- Job: joins a transformer's thin wire to a screw terminal on top of an insulating block.
- Datum: the terminal's axis, on the block's flat top.
- An M3 screw with a 6.9 mm head clamps a 2 mm hooked wire down on this piece, which lies on a brass insert 5 mm across flats. The hooked wire leaves forward along this piece; 9 mm in front of the axis its centre is 1 mm beside the middle line.
- The thin wire, 0.8 mm, comes straight up out of the block 4.5 mm behind the axis, and is soldered.
- Fins beside each terminal leave a bay 11.5 mm wide. The block reaches 11 mm in front of and behind the axis; a small overhang does no harm.
- A few milliamperes, up to 80 V, dry air.
- 1,600 a year.

This is a flat conductor that must take solder and the pressure of a screw. Cartridge brass sheet of 0.5 mm serves, cut by laser and nickel plated, with no bending.

The outline is a slot 23 mm long and 6 mm wide. It covers the 5 mm insert across its flats and leaves 2.7 mm of the bay free on each side. The middle hole is 3.2 mm for the M3 screw.

A 1.5 mm eye sits 4.5 mm from the centre, directly over the thin wire, which passes through and is soldered without a bend. There are two further eyes 9 mm from the centre, one at each end. They are 4.8 mm clear of the screw head. At the rear one a wire can be soldered without disturbing the clamped joint; the front one is half covered by the hooked wire and stays unused. The ends overhang the block by 0.5 mm.

The part in FreeCAD (millimetres):

```python
"""Solder tag."""

import FreeCAD as App
import Part
from FreeCAD import Vector

CLEAR = {3: 3.2, 4: 4.2}
OUTLET_X = 4.5
OUTLET_D = 1.5
TAG_W, TAG_L, TAG_T, TAG_EYE = 6, 23, 0.5, 9

r = TAG_W / 2
x_end = TAG_L / 2 - r

outline = Part.Wire([
    Part.LineSegment(Vector(-x_end, -r, 0), Vector(x_end, -r, 0)).toShape(),
    Part.Arc(Vector(x_end, -r, 0), Vector(TAG_L / 2, 0, 0), Vector(x_end, r, 0)).toShape(),
    Part.LineSegment(Vector(x_end, r, 0), Vector(-x_end, r, 0)).toShape(),
    Part.Arc(Vector(-x_end, r, 0), Vector(-TAG_L / 2, 0, 0), Vector(-x_end, -r, 0)).toShape(),
])
tag = Part.Face(outline).extrude(Vector(0, 0, TAG_T))

holes = [Part.makeCylinder(CLEAR[3] / 2, TAG_T)]
for x in (-TAG_EYE, OUTLET_X, TAG_EYE):
    holes.append(Part.makeCylinder(OUTLET_D / 2, TAG_T, Vector(x, 0, 0)))

result = tag.cut(holes)
Part.show(result)
```
